- Closes the open cable channel along a robot's upper arm, and carries the two straps that hold the bundle where it climbs out at either end.
- Datum: z along the arm from the shoulder axis, x from the arm's middle, height from the milled seat.
- Seat: x = ±45, z = 230 to 564. The channel in it is 48 mm wide, and widens to 84 mm beyond z = 232 and 558.
- Threads: M8 at x = ±35, z = 260 and 530; M6 at x = ±36, z = 346 and 510.
- A valve plate, 96 × 182 × 5 mm with 1.8 kg of valves, lies on top and is screwed through to the M6 threads.
- Straps: M4 nuts at x = ±35, at z = 201 and 588, about 16 and 15 mm above the seat. Bundle 35 mm across.
- The arm swings at 165°/s; coolant mist.
- 2,000 a year.

The valves' weight goes through their screws into the arm, so this part only has to span 48 mm and steady the bundle. Laser-cut DC01, 2 mm thick, is enough, painted after bending against the coolant mist.

The straps settle its side view. They sit about 16 mm above the seat, so both ends are bent up by 20°, from knees at z = 246 and 548. Over 48 mm of slope that gives 48 × sin 20° = 16 mm. The bundle leaves along the slope, without a sharp bend. The outer corners are rounded to 8 mm. About 15 mm beyond the straps the bundle rubs on the two end edges as the arm swings, and square ones would chafe it. So the underside's rim is rounded to 1 mm, all the way round, before the cover is painted.

At 88 mm wide it stays inside the 90 mm seat and is wider than the channel's mouths. The middle stays flat, so that the valve plate clamps it evenly. It has 9 mm holes for the four M8 screws, 6.6 mm for the valve plate's M6 and 4.5 mm for the straps. With only two bends it needs no tool of its own.

The model, in build123d:

```python
"""Harness cover. x and z are the brief's; the seat is at y = -178, and height above it runs toward -y."""

import math
from dataclasses import dataclass
from build123d import *

@dataclass(frozen=True, eq=False)
class Screws:
    """A group of like screws. The z of the joint face points to the heads; grip runs from that face to under them."""
    name: str
    face: Location
    spots: list
    d: float
    length: float
    grip: float
    kind: str = "ISO4762"
    through: float = 0  # thickness of the wall, where the thread runs right through it


def both_sides(spots):
    """Each spot, and its mirror image across the x axis."""
    return [*spots, *[(x, -y, *rest) for x, y, *rest in reversed(spots)]]


SHOULDER_OUT, SHOULDER_UP = 150, 525
LEAN = 26
NEAR = Rot(90, 0, 0)
AFT = Plane.YZ.location
FLOOR = Location()
SHOULDER = Pos(-SHOULDER_OUT, 0, SHOULDER_UP)
ARM = SHOULDER * Rot(0, LEAN, 0)  # z along the upper arm
CLEARANCE = {3: 3.4, 4: 4.5, 5: 5.5, 6: 6.6, 8: 9, 10: 11, 12: 13.5}  # ISO 273, medium
COUNTERBORE = {3: 6.5, 4: 8, 5: 10, 6: 11, 8: 15, 10: 17.5, 12: 20}
ARM_OUT = -180
ARM_FACE_WALL = 14
COVER_WIDE, COVER_Z, COVER_KNEES, COVER_LIFT, COVER_THICK, COVER_CORNER, COVER_RIM = 88, (186, 602), (246, 548), 20, 2, 8, 1
COVER_Y = ARM_OUT + 2
VALVE_PLATE = (96, 182, 5)
VALVE_PLATE_Z = 428
STRAP_AT = 48
COVER_FACE = ARM * Pos(0, COVER_Y, 0) * NEAR
COVER_SCREWS = Screws("Harness cover screw", COVER_FACE, [(x, z) for x in (-35, 35) for z in (260, 530)], 8, 14, COVER_THICK, through=ARM_FACE_WALL)
VALVE_PLATE_SCREWS = Screws("Valve plate screw", COVER_FACE * Pos(0, VALVE_PLATE_Z, 0), both_sides([(-36, 82), (36, 82)]), 6, 16, COVER_THICK + VALVE_PLATE[2], through=ARM_FACE_WALL)
COVER_ENDS = [COVER_FACE * Pos(0, knee, COVER_THICK / 2) * Rot(0, 0, turn) * Rot(COVER_LIFT, 0, 0) * Pos(0, STRAP_AT - back, -COVER_THICK / 2)
              for knee, turn, back in ((COVER_KNEES[0], 180, 0), (COVER_KNEES[1], 0, 5))]
LOWER_STRAP_SCREWS, UPPER_STRAP_SCREWS = (Screws(f"{end} strap screw", place, [(-35, 0), (35, 0)], 4, 6, COVER_THICK, "ISO7380") for end, place in zip(("Lower", "Upper"), COVER_ENDS))


def outline(corners):
    """A polygon from (x, y) or (x, y, corner radius)."""
    with BuildSketch() as shape:
        area = sum(a[0] * b[1] - a[1] * b[0] for a, b in zip(corners, [*corners[1:], corners[0]]))
        Polygon(*[c[:2] for c in (corners if area > 0 else corners[::-1])], align=None)
        for x, y, *radius in corners:
            if radius and radius[0]:
                fillet(shape.vertices().sort_by_distance((x, y, 0))[0], radius[0])
    return shape.sketch


def circles(diameter, spots=((0, 0),)):
    with BuildSketch() as shape:
        with Locations(*spots):
            Circle(diameter / 2)
    return shape.sketch


def bent(points, thickness):
    """The edge of a bent sheet whose middle runs through the points; the inside radius is one thickness."""
    ways = [(Vector(b) - Vector(a)).normalized() for a, b in zip(points, points[1:])]
    sides = []
    for side in (1, -1):
        corners = []
        for point, come, go in zip(points, [ways[0], *ways], [*ways, ways[-1]]):
            corner = Vector(point) + (come + go).cross(Vector(0, 0, side * thickness / 2)) / (1 + come.dot(go))
            turn = side * come.cross(go).Z
            corners.append((corner.X, corner.Y, 0 if abs(turn) < 1e-9 else thickness * (2 if turn > 0 else 1)))
        sides += corners[::side]
    return outline(sides)


def prism(sketch, z0, z1, at=FLOOR, taper=0, mode=Mode.ADD):
    """Extrudes a sketch from z0 to z1 of a frame; with taper it narrows toward z1."""
    way = Plane(at).z_dir * (1 if z1 > z0 else -1)
    placed = at * Pos(0, 0, z0) * sketch
    if not taper:
        return extrude(placed, abs(z1 - z0), dir=way, mode=mode)
    with BuildPart() as tapered:
        extrude(placed, abs(z1 - z0), dir=way)
        draft([f for f in tapered.faces() if abs(f.normal_at().dot(way)) < 0.1], Plane((at * Pos(0, 0, z0)).position, z_dir=way), taper)
    return add(tapered.part, mode=mode)


def pocket(sketch, z0, z1, at=FLOOR, taper=0):
    return prism(sketch, z0, z1, at, taper, Mode.SUBTRACT)


def bore(diameter, z0, z1, at=FLOOR, spots=((0, 0),), taper=0):
    return pocket(circles(diameter, spots), z0, z1, at, taper)


def spun(profile, at=FLOOR, spots=((0, 0),), mode=Mode.ADD):
    """Revolves a profile of (diameter, z) or (diameter, z, corner radius) about each spot."""
    with BuildPart() as turned:
        revolve(Plane.XZ * outline([(d / 2, *rest) for d, *rest in profile]), Axis.Z)
    return add([at * Pos(*spot) * turned.part for spot in spots], mode=mode)


def cleared(screws, piece=FLOOR, sunk=0):
    """The clearance holes of a screw group, counterbored by sunk."""
    at = piece.inverse() * screws.face
    bore(CLEARANCE[screws.d], 0, screws.grip, at, screws.spots)
    if sunk:
        bore(COUNTERBORE[screws.d], screws.grip, screws.grip + sunk, at, screws.spots)
    if screws.kind == "ISO10642":
        spun([(0, screws.grip), (2.24 * screws.d, screws.grip), (0, screws.grip - 1.12 * screws.d)], at, screws.spots, Mode.SUBTRACT)


rise = math.tan(math.radians(COVER_LIFT))
middle = COVER_Y - COVER_THICK / 2
with BuildPart() as cover:
    side = [(middle - rise * (COVER_KNEES[0] - COVER_Z[0]), COVER_Z[0]), (middle, COVER_KNEES[0]), (middle, COVER_KNEES[1]), (middle - rise * (COVER_Z[1] - COVER_KNEES[1]), COVER_Z[1])]
    prism(bent(side, COVER_THICK), -COVER_WIDE / 2, COVER_WIDE / 2, AFT)
    fillet(cover.edges().filter_by(GeomType.LINE).sort_by(SortBy.LENGTH)[:4], COVER_CORNER)
    across = cover.edges().filter_by(Axis.X).sort_by(Axis.Z)  # the first and last are the ends' lower edges, where the bundle rubs
    fillet([across[0], across[-1]], COVER_RIM)  # runs on round the corners and along the sides
    for screws in (COVER_SCREWS, VALVE_PLATE_SCREWS, LOWER_STRAP_SCREWS, UPPER_STRAP_SCREWS):
        cleared(screws, ARM)

result = cover.part
```
